- Joins the driven crank of a gripper finger to the phalanx that carries the fingertip. Datum: crank pin axis, x towards the phalanx pin, y towards the work.
- Crank: 8 thick, with 0.75 bush flanges each side, on a 4 mm pin that is fitted by hand and held by a countersunk M2.5 screw in each end, with its head sunk in the link.
- The crank's stop lug has a flat at y −1.5, from x 8.4 to 13.5. The link rests on it when the pads are parallel, with up to 9.2 N m.
- The crank has an M3 thread at x 4.6, y 9.6 for locking the finger parallel.
- Phalanx: 14 thick, with 1 mm flanges, on a fixed 5 mm pin at x 47.5; up to 740 N. At full curl its heel lands at y −5, up to 8 mm short of the pin, with 8 N m.
- A spring leg, in a lane 8 wide, bears at y −6.
- 3,000 a year, used indoors.

The link is a channel, open towards the work, so both neighbours fold into it, and a web closes the back from pin to pin. Pockets of 9.7 and 16.2 mm leave 0.1 mm beside each flange. At 27 mm overall, the cheeks are 8.65 mm thick at the crank and 5.4 mm at the phalanx. A 4.5 mm rib stands between the pockets.

The pockets' floor is stepped. One step at y −1.5 meets the crank's lug. The web is 1.6 mm thick where the spring leg bears, and 2.6 mm under the heel, which lands with more than 1 kN. That blow is why I take 7075-T6. Bending is mild: 6.1 N m beside the stop, over 324 mm³ of cheek, is 19 MPa. It is worst at full curl, where 6.1 N m beside the heel, over 202 mm³ of the thinner cheeks, is 30 MPa.

It is milled and anodised black, with 3.1 mm pocket corners for a 6 mm cutter. The crank pin's holes slide and are countersunk; the phalanx pin's are a press fit. The nose has a counterbored hole for the locking screw.

CAD program (CadQuery, mm):

```python
"""Outer link."""

import math
import cadquery as cq


def polar(length, angle):
    return cq.Vector(length * math.cos(math.radians(angle)), length * math.sin(math.radians(angle)))


def heading(way):
    return math.degrees(math.atan2(way.y, way.x))


PRESS = 0.03
SLIP = 0.02  # reamed over a pin that is pushed in by hand
SIDE_PLAY = 0.1  # beside each bush's flange
LEAD_IN, FORK_LEAD_IN = 0.3, 0.6
CLEARANCE = {2: 2.2, 2.5: 2.7, 3: 3.4, 4: 4.5, 5: 5.5}
SINK_D = 5.6  # head of a countersunk M2.5
OUTER_L = 47.5
BUSH_4 = (4, 5.5, 4, 9.5, 0.75, 0.12)
SHORT_BUSH_5 = (5, 7, 4, 11, 1, 0.19)
CRANK_T = 8
STOP_Y = -1.5
LOCK_AT, LOCK_D, LOCK_SINK = (4.6, 9.6), 5.6, 3.2  # for an M3 screw that locks the finger on its parallel stop; none is fitted
LINK_HALF, EDGE_R = 13.5, 1
OUTER_BACK, OUTER_CORNER_R, OUTER_HEAD_R, NOSE_R = -7.6, 6, 5.5, 5.7
WAIST_Y, WAIST_X = 3, (16.2, 36.5)
WEB_Y, WEB_X, RIB_X, STOP_X, POCKET_R = -6, (-3, 50.4), (24.5, 29), 9.5, 3.1
LEDGE_Y, LEDGE_END = -5, 42.2  # the web is thicker under the curl stop, each side of the spring's leg
CRANK_POCKET = CRANK_T + 2 * (BUSH_4[4] + SIDE_PLAY)
PHALANX_T = 14
PHALANX_POCKET = PHALANX_T + 2 * (SHORT_BUSH_5[4] + SIDE_PLAY)
SPRING_SLOT_W = 8
PIN_D = 5
CRANK_PIN_D = 4


def wrap(*nodes):
    """An outline, anticlockwise through (point, radius): round a circle there, or for a negative radius a corner there that is rounded."""
    points, radii = [cq.Vector(*p) for p, _ in nodes], [max(r, 0) for _, r in nodes]
    runs = []
    for k in range(len(nodes)):
        p, q, r, s = points[k - 1], points[k], radii[k - 1], radii[k]
        out = heading(q - p) - math.degrees(math.acos((r - s) / (q - p).Length))
        runs.append([p + polar(r, out), q + polar(s, out), out + 90])
    for k, (_, r) in enumerate(nodes):
        before, after = runs[k], runs[(k + 1) % len(nodes)]
        if r < 0:
            cut = -r * abs(math.tan(math.radians(after[2] - before[2]) / 2))
            before[1], after[0] = before[1] - polar(cut, before[2]), after[0] + polar(cut, after[2])
    outline = cq.Workplane("XY").moveTo(runs[0][0].x, runs[0][0].y)
    for k, (_, end, _) in enumerate(runs):
        following = runs[(k + 1) % len(nodes)][0]
        outline = outline.lineTo(end.x, end.y).tangentArcPoint((following.x, following.y), relative=False)
    return outline.close()


def bore(body, d, depth):
    """A hole with a lead-in, down from the current points."""
    return body.cskHole(d, d + 2 * LEAD_IN, 90, depth)


def faces_at(x, y, half):
    """The same spot on both faces of a flat piece, each looking out."""
    return [cq.Workplane(cq.Plane((x, y, side * half), (1, 0, 0), (0, 0, side))) for side in (1, -1)]


def rounded_rect(length, width, corner):
    return cq.Sketch().rect(length, width).vertices().fillet(corner)


def fork_mouth(y, start, end, width, corner):
    """The lead-in of a fork or pocket that opens at this height."""
    mouth = rounded_rect(end - start + 2 * FORK_LEAD_IN, width + 2 * FORK_LEAD_IN, corner + FORK_LEAD_IN)
    return cq.Workplane("XZ", origin=((start + end) / 2, y, 0)).placeSketch(mouth).extrude(FORK_LEAD_IN, taper=45)


def outer_link_outline():
    y = OUTER_BACK + OUTER_CORNER_R
    return wrap(((0, y), OUTER_CORNER_R), ((OUTER_L - 0.2, y), OUTER_CORNER_R), ((OUTER_L, 0), OUTER_HEAD_R),
                ((WAIST_X[1], WAIST_Y), -12), ((WAIST_X[0], WAIST_Y), -5.5), (LOCK_AT, NOSE_R))


def outer_link_pockets():
    """From X, to X, width and floor of each pocket in the inner side: three for the crank, three for the phalanx, one for the spring's leg."""
    start, end = -20, OUTER_L + 20
    return [(start, RIB_X[0], CRANK_POCKET, STOP_Y), (start, STOP_X, CRANK_POCKET, WEB_Y), (start, WEB_X[0], CRANK_POCKET, OUTER_BACK - 0.3),
            (RIB_X[1], end, PHALANX_POCKET, LEDGE_Y), (LEDGE_END, end, PHALANX_POCKET, WEB_Y), (WEB_X[1], end, PHALANX_POCKET, OUTER_BACK - 0.3),
            (RIB_X[1], OUTER_L, SPRING_SLOT_W, WEB_Y)]


def outer_link_mouths():
    """The tops of the nose and the head, where the bushes' flanges come in, and the pocket's width there."""
    return [(LOCK_AT[0], LOCK_AT[1] + NOSE_R, CRANK_POCKET), (OUTER_L, OUTER_HEAD_R, PHALANX_POCKET)]


link = outer_link_outline().extrude(LINK_HALF, both=True)
link = link.faces("<Z or >Z").edges().fillet(EDGE_R)
for start, end, width, floor in outer_link_pockets():
    pocket = cq.Workplane("XZ", origin=((start + end) / 2, floor, 0)).placeSketch(rounded_rect(end - start, width, POCKET_R))
    link = link.cut(pocket.extrude(-2 * LINK_HALF))
for x, y, width in outer_link_mouths():
    link = link.cut(fork_mouth(y, x - NOSE_R, x + 2 * NOSE_R, width, POCKET_R))
for face in faces_at(0, 0, LINK_HALF):
    link = link.copyWorkplane(face).pushPoints([(0, 0)]).cskHole(CRANK_PIN_D + SLIP, SINK_D, 90)
for face in faces_at(OUTER_L, 0, LINK_HALF):
    link = bore(link.copyWorkplane(face).pushPoints([(0, 0)]), PIN_D - PRESS, LINK_HALF)
for face in faces_at(*LOCK_AT, LINK_HALF):
    link = bore(link.copyWorkplane(face).pushPoints([(0, 0)]), LOCK_D, LOCK_SINK)
    link = link.copyWorkplane(face).pushPoints([(0, 0)]).hole(CLEARANCE[3], LINK_HALF)

result = link
```
